This part sets the air of a paint gun by hand from the foot of its grip, moving a brass plunger 3 mm from open to shut. It works in a fixed nut; from the nut's outer face the hole is M7 x 1 for 11.2 mm, then smooth at 5.3 mm between 13.4 and 18.3 mm, where the nut ends. The plunger's mouth, a 4 mm reamed hole 10.5 mm deep, lies 19.95 mm in when open. Up to 12 bar acts from inside, so the part must seal, hold its setting and never wind out; the hose plug's axis passes 16 to 18 mm away, so it may be 13 mm across at most, and 60,000 are made a year.

At 12 bar the air pushes out with 1.2 MPa x 22 mm² = 26 N, which is little for an M7 thread with at least 7 mm engaged. Its 1 mm pitch makes the travel three turns. I turn screw and knob as one piece from brass bar and chrome it.

An O-ring, 3.5 x 1, seals in a 3.7 mm groove. It has 0.8 mm of room in the smooth bore, and its drag holds the setting. The groove is placed so that it stays in that bore over the whole 3 mm.

The 4.02 mm nose is knurled and pressed 10 mm into the plunger, up to a 4.5 mm shoulder. Next to that, a 3.2 mm groove takes an E-clip, which meets the nut's inner end at full open and stops the screw. The knob is 11.5 mm across with 24 fine ribs, and stays 4.7 mm off the nut when shut.

The model, in CadQuery:

```python
"""Throttle screw. z runs outward from the tip of the nose to the knob; when open, the nut's outer face is at z = 29.95."""

import cadquery as cq

FLUTE = 0.35  # depth of the knob's straight ribs
FLUTES = 24


def thread(d, pitch, length):
    return (d, length, 0.6 * pitch)


def height(steps):
    return sum(length for d, length, edge in steps)


# each turned diameter: d, length, edge (its chamfers)
CLIP_GROOVE = (3.2, 0.65, 0)  # DIN 6799 3.2
THROTTLE_SCREW = [
    (4.02, 10, 0.3),
    (4.5, 1, 0),
    CLIP_GROOVE,
    (5.2, 3.3, 0.1),
    (3.7, 1.4, 0),
    (5.2, 6.6, 0.1),
    thread(7, 1, 12.7),
    (5.7, 2, 0),
    (11.5, 6.5, 0.6),
]  # its nose is knurled into the plunger


def contour(steps):
    """The turned outline as (diameter, z), chamfered where a diameter stands over its neighbour."""
    points, z = [], 0
    diameters = [0, *[d for d, length, edge in steps], 0]
    for before, (d, length, edge), after in zip(diameters, steps, diameters[2:]):
        end = z + length
        rises = [max(d - other, 0) / 2 for other in (before, after)]
        start, stop = (rise if edge and rise < edge + 0.2 else min(rise, edge) for rise in rises)
        points += [(d - 2 * start, z), (d, z + start), (d, end - stop), (d - 2 * stop, end)]
        z = end
    return [p for p, q in zip(points, [None, *points]) if not q or abs(p[0] - q[0]) + abs(p[1] - q[1]) > 1e-6]


steps = THROTTLE_SCREW
knob_d, knob_length, knob_edge = steps[-1]

piece = (
    cq.Workplane("XZ")
    .polyline([(0, 0), *[(d / 2, z) for d, z in contour(steps)], (0, height(steps))])
    .close()
    .revolve(360, (0, 0), (0, 1))
)

# straight ribs of the knob
flutes = (
    cq.Workplane("XY", origin=(0, 0, height(steps[:-1])))
    .polarArray(knob_d / 2, 0, 360, FLUTES)
    .polygon(4, 2 * FLUTE)
    .extrude(knob_length)
)

result = piece.cut(flutes)
```
